Two load cables, brought by the user, are clamped just below their terminals so that a pull doesn't reach the lugs. This part is the fixed half of the clamp. The datum lies on the switchgear plate, midway between the cables.

- The cables run upright at x ±45 and are 20 to 29 thick. Their backs must rest 85 in front of the plate, level with the lugs.
- A loose clamp piece, 160 long, presses them from the front. Two M6 screws at x ±10 draw it in, each tightened to 2 N·m. Their ends may stand 25 behind the resting face.
- The plate has four M5 threads at x ±96, 25 above and below the datum.
- One cable may be tugged downward with 500 N.
- A guard begins 41 above the datum.
- The crews work here with a screwdriver or spanner from the front only.
- 60 a year.

Tightening loads this bar more than the cables' pull does. Each M6 screw draws with about 2 / (0.2 × 0.006) = 1670 N at x 10, while a cable pushes back at x 45. That bends the bar with 1670 × 35 = 58,000 N·mm. A flat strip 40 × 3 would see nearly 1000 MPa. So the crown has a lip folded down along each side, making a channel 40 wide and 22 deep. At a screw hole it has about 670 mm³, and the stress is 58,000 / 670 = 87 MPa.

The bar is a hat of 3 mm galvanised steel, laser cut and folded, with its crown 85 off the plate. The legs widen from 28 to 70 toward the feet, which lets the foot screws stand 50 apart. A tug of 500 N, about 100 off the plate, then loads them with 500 × 100 / 50 = 1000 N in all.

Press-in M6 nuts sit behind the crown, where the screws pull them tighter into the sheet. The space behind is open for the screws' ends.

The part in build123d (millimetres):

```python
"""Cleat bar. Its crown is a channel, which bears the cleat's screws; its legs spread to the feet, against a pull on the cables.
The datum is the origin; here z points to the front, off the plate, and y points up."""

from itertools import pairwise
from build123d import *

BACK = Vector(0, 1, 0)
UP = Vector(0, 0, 1)
FRONT = Vector(0, -1, 0)


def both(v):
    return [-v, v]


def grid(us, vs):
    return [(u, v) for v in vs for u in us]


PLATE = 2
CLEAR = {3: 3.4, 4: 4.5, 5: 5.5, 6: 6.6, 8: 9, 10: 11, 12: 13.5}
CLINCH = {3: (4.2, 6.3, 1.5), 4: (5.4, 7.9, 2), 5: (6.4, 8.7, 2), 6: (8.7, 11, 4)}  # shank, body, height
BREAKER_RISE = 50
BAR_T = 5
SUPPORT_H = 30
CLEAT_L = 160
CLEAT_SCREWS = grid(both(10), [0])
CLEAT_RISE = BREAKER_RISE + SUPPORT_H + BAR_T  # the cables' backs lie level with the palms of their lugs, so they run straight
CLEAT_BAR_T, CLEAT_BAR_W, CLEAT_LIP, CLEAT_FOOT, CLEAT_BASE, CLEAT_FEET = 3, 40, 22, 28, 70, grid(both(CLEAT_L / 2 + 16), both(25))


def bend_radius(t):
    """Inside: one punch folds all the sheet, and bars bend on their thickness."""
    return max(t, PLATE)


def setback(t):
    return bend_radius(t) + t


CUT, MIDDLE = Mode.SUBTRACT, ((0, 0),)


def pull(sketch, plane, start, end, mode):
    """Extrudes a sketch between two levels over a plane, into the part that is being built."""
    extrude(plane.offset(min(start, end)) * sketch.sketch, abs(end - start), dir=plane.z_dir, mode=mode)


def disc(d, start, end, at=MIDDLE, mode=Mode.ADD, plane=Plane.XY):
    with BuildSketch() as sketch:
        with Locations(*at):
            Circle(d / 2)
    pull(sketch, plane, start, end, mode)


def outline(corners):
    """A polygon; a third number rounds that corner."""
    with BuildSketch() as sketch:
        Polygon(*[corner[:2] for corner in corners], align=None)
        for u, v, r in (corner for corner in corners if len(corner) == 3):
            fillet(sketch.vertices().sort_by_distance((u, v, 0))[0], r)
    return sketch


def prism(corners, start, end, mode=Mode.ADD, plane=Plane.XY):
    pull(outline(corners), plane, start, end, mode)


def holes(d, at=MIDDLE, start=-10, end=10, plane=Plane.XY):
    disc(d, start, end, at, CUT, plane)


def strip(path, t, start, end, plane=Plane.XZ):
    """Sheet that is folded square along this middle line."""
    points, r = [Vector(p) for p in path], bend_radius(t)
    lefts = [UP.cross(b - a).normalized() * t / 2 for a, b in pairwise(points)]
    sides = []
    for side in (1, -1):
        bends = [(*tuple(p + (a + b) * side)[:2], r if side * a.cross(b).Z > 0 else r + t) for p, (a, b) in zip(points[1:], pairwise(lefts))]
        sides += [tuple(points[0] + lefts[0] * side)[:2], *bends, tuple(points[-1] + lefts[-1] * side)[:2]][::side]
    prism(sides, start, end, plane=plane)


def flange(way, reach, length, depth, t, middle=(0, 0)):
    """Folds an edge of a sheet that lies under z = 0 down, or up if the depth is negative; reach is to the outer face."""
    strip([(reach - setback(t) - t, -t / 2), (reach - t / 2, -t / 2), (reach - t / 2, -depth)], t, *both(length / 2), Plane(middle, way, way.cross(UP)))


def hat(crown, height, foot, length, t):
    """Stands on z = 0, with its feet along x."""
    half = [(crown / 2 + foot, t / 2), ((crown - t) / 2, t / 2), ((crown - t) / 2, height - t / 2)]
    strip([*half, *[(-u, v) for u, v in reversed(half)]], t, *both(length / 2))


def lips(crown, height, length, depth, t):
    """Folds both open ends of a hat's crown down."""
    for way in (FRONT, BACK):
        flange(way, length / 2 + setback(t), crown - 2 * setback(t), depth, t, (0, 0, height))


flat = CLEAT_BAR_W - 2 * setback(CLEAT_BAR_T)
half = [(CLEAT_BASE / 2, 0), (CLEAT_BASE / 2, CLEAT_LIP), (flat / 2, CLEAT_RISE - CLEAT_LIP), (flat / 2, CLEAT_RISE)]
with BuildPart() as bar:
    hat(CLEAT_L, CLEAT_RISE, CLEAT_FOOT, CLEAT_BASE, CLEAT_BAR_T)
    prism([*half, *[(-u, v) for u, v in reversed(half)]], *both(CLEAT_L), Mode.INTERSECT, Plane.YZ)
    lips(CLEAT_L, CLEAT_RISE, flat, CLEAT_LIP, CLEAT_BAR_T)
    holes(CLEAR[5], CLEAT_FEET)
    holes(CLINCH[6][0], CLEAT_SCREWS, 0, CLEAT_RISE)

result = bar.part
```
